Seal the joint between a motor's frame and the connector block on top of it, to IP65, and protect the leads that pass through. Sizes are from the middle of the block; "back" is towards the encoder.

The block's foot is 64 x 35 mm, hollow over 30 x 27 mm. Four standoffs, 6.4 mm thick, at 27.5 mm to each side and 12 mm front and back, hold it 2.5 mm above the frame. The frame has a window 22 x 10 mm with 3.5 mm corners, centred 8.5 mm back, with 5 mm of depth free.

Five leads rise 10.4 mm back: three of 2.6 mm at -7, 0 and 7 mm, to be held, and two of 1.4 mm at ±3.5 mm, which must slide 30 mm when the motor's rear housing is drawn back to reach their plug. An earth screw with its ring terminal stands 8 mm to the side and 7.5 mm forward. It gets to about 100 °C. 3,000 a year.

Sealing and lead protection are combined in one NBR moulding of 50 Shore A, so no loose grommet can be forgotten. The plate is 65 x 36 mm and 3 mm thick. The standoffs stop the block at 2.5 mm, so the rubber is always squeezed by a sixth, however hard the screws are driven. They pass through 6.8 mm holes.

A plug under the plate fills the window and reaches 4.5 mm down, so no lead touches a metal edge. It has 1° draft. The three thick leads pass through rubber that the foot doesn't squeeze, so holes of their own size, 2.6 mm, would guide them but not hold them. Their holes are 2.2 mm, 0.4 mm under the lead, and the stretched rubber grips them. The thin ones have 1.8 mm holes and can slide.

The front half of the block's hollow stays open, 30 x 13.5 mm, for the earth terminal, which must sit on bare metal. About 4 mm of rubber remains under the foot along the front edge to seal.

The model, in FreeCAD:

```python
"""Block gasket. Its plug lines the frame's window, grips the three phase leads in holes smaller than they are and lets the two brake leads slide; the opening is for the earth screw"""

import math

import FreeCAD as App
import Part
from FreeCAD import Vector

SPIGOT_D = 113
SEAT_UP = 61.5
WINDOW_W, WINDOW_L, WINDOW_R, WINDOW_AT = 22, 10, 3.5, 116  # way for the leads
STACK_AT = 35
STACK_L = 70
CHEEK_H = 10
BOARD_T = 1.6
STAR_AT = STACK_AT + STACK_L + CHEEK_H
PHASE_PADS = [(-7, 50), (0, 50), (7, 50)]
PHASE_AT = STAR_AT + BOARD_T + 1.3
POWER_LEAD = 2.6
LEAD_GRIP = 0.4  # the phase leads' holes are this much under the lead
BRAKE_LEAD = 1.4
BRAKE_LEAD_X = 3.5
BLOCK_AT = 107.5
BLOCK_W = 64
BLOCK_L = 35
BLOCK_HOLES = [(x, y) for x in (-27.5, 27.5) for y in (-12, 12)]
HOLLOW_W = 30
HOLLOW_L = 27
GASKET_T = 3
STANDOFF_D = 6.4


def rounded_rectangle(w, l, r, centre):
    x, y = w / 2 - r, l / 2 - r
    corners = [(x, y, 0), (-x, y, 90), (-x, -y, 180), (x, -y, 270)]
    arcs = []
    for cx, cy, start in corners:
        points = []
        for turn in (0, 45, 90):
            a = math.radians(start + turn)
            points.append(centre + Vector(cx + r * math.cos(a), cy + r * math.sin(a), 0))
        arcs.append(points)
    edges = []
    for i, points in enumerate(arcs):
        edges.append(Part.Arc(*points).toShape())
        edges.append(Part.LineSegment(points[2], arcs[(i + 1) % 4][0]).toShape())
    return Part.Wire(edges)


def cylinders(points, d, z, h):
    return [Part.makeCylinder(d / 2, h, Vector(x, y, z)) for x, y in points]


up = Vector(0, 0, GASKET_T)
gasket = Part.Face(rounded_rectangle(BLOCK_W + 1, BLOCK_L + 1, 2, Vector(0, 0, 0))).extrude(up)
hollow = Part.Face(rounded_rectangle(HOLLOW_W, HOLLOW_L / 2, 2, Vector(0, HOLLOW_L / 4, 0))).extrude(up)
gasket = gasket.cut(hollow)
for hole in cylinders(BLOCK_HOLES, STANDOFF_D + 0.4, -1, GASKET_T + 2):
    gasket = gasket.cut(hole)

plug_h = SEAT_UP - SPIGOT_D / 2 - 0.5
inset = plug_h * math.tan(math.radians(1))
plug_y = BLOCK_AT - WINDOW_AT
plug = Part.makeLoft([
    rounded_rectangle(WINDOW_W - 2 * inset, WINDOW_L - 2 * inset, WINDOW_R - inset, Vector(0, plug_y, -plug_h)),
    rounded_rectangle(WINDOW_W, WINDOW_L, WINDOW_R, Vector(0, plug_y, 0)),
], True, True)
gasket = gasket.fuse(plug).removeSplitter()

for places, d in (([x for x, y in PHASE_PADS], POWER_LEAD - LEAD_GRIP), ((-BRAKE_LEAD_X, BRAKE_LEAD_X), BRAKE_LEAD + 0.4)):
    for hole in cylinders([(x, BLOCK_AT - PHASE_AT) for x in places], d, -2 * GASKET_T, 4 * GASKET_T):
        gasket = gasket.cut(hole)

result = gasket.removeSplitter()
Part.show(result)
```
